On a benchtop wire machine the operator sets the feed rollers' gap with a finger on a wheel's rim, which shows through a window in the front plate. The wheel sits on a screw that lies across the machine, parallel to the plate.

- Screw: its axis is 23 mm behind the plate's front. The seat is 10.04 mm across and ends at a 12 mm collar. The wheel must not slip on it.
- Stops: the wheel's outer face meets a fixed block that stands 8 mm from the collar. From there the wheel travels 8 mm inward.
- Windows: 18 mm wide in the plate; 47 mm high in the label on its front.
- Behind, a spring passes 34 mm from the axis.
- One turn changes the gap by about 0.8 mm. A finger should manage steps of 0.02 mm.
- Touched daily, in a dusty room.
- Yearly need: 1,000.

Fine setting by finger asks for a large rim. At 64 mm diameter the rim is 201 mm round, so 5 mm of finger travel changes the gap by 0.8 × 5 / 201 = 0.02 mm. The wheel then stands 32 − 23 = 9 mm out of the plate, enough to push. It clears the spring behind by 2 mm and each end of the label's window by about 1 mm.

Its width is 8 mm, so that the outer face reaches the block while the inner face sits on the collar. The rim is knurled for grip, and 1.2 mm chamfers take the sharp edges off.

The bore is 10 mm, which gives a 0.04 mm press on the seat and needs no key or set screw. A small chamfer leads the seat in.

I chose free-cutting brass: it turns quickly and can stay bare under daily handling without rusting. Rim, knurl and bore are cut in one chucking, so the rim runs true to the screw.

CAD program (CadQuery, mm):

```python
"""Gap wheel. The rim is knurled."""

import cadquery as cq

WHEEL_D = 64
WHEEL_W = 8
LEAD_IN = 0.4  # chamfers at seats

wheel = (
    cq.Workplane("XY")
    .circle(WHEEL_D / 2)
    .extrude(WHEEL_W)
    .edges("%CIRCLE")
    .chamfer(1.2)
    .faces(">Z")
    .workplane()
    .hole(10)
    .faces("<Z")
    .edges(cq.selectors.RadiusNthSelector(0))
    .chamfer(LEAD_IN)
)

result = wheel
```
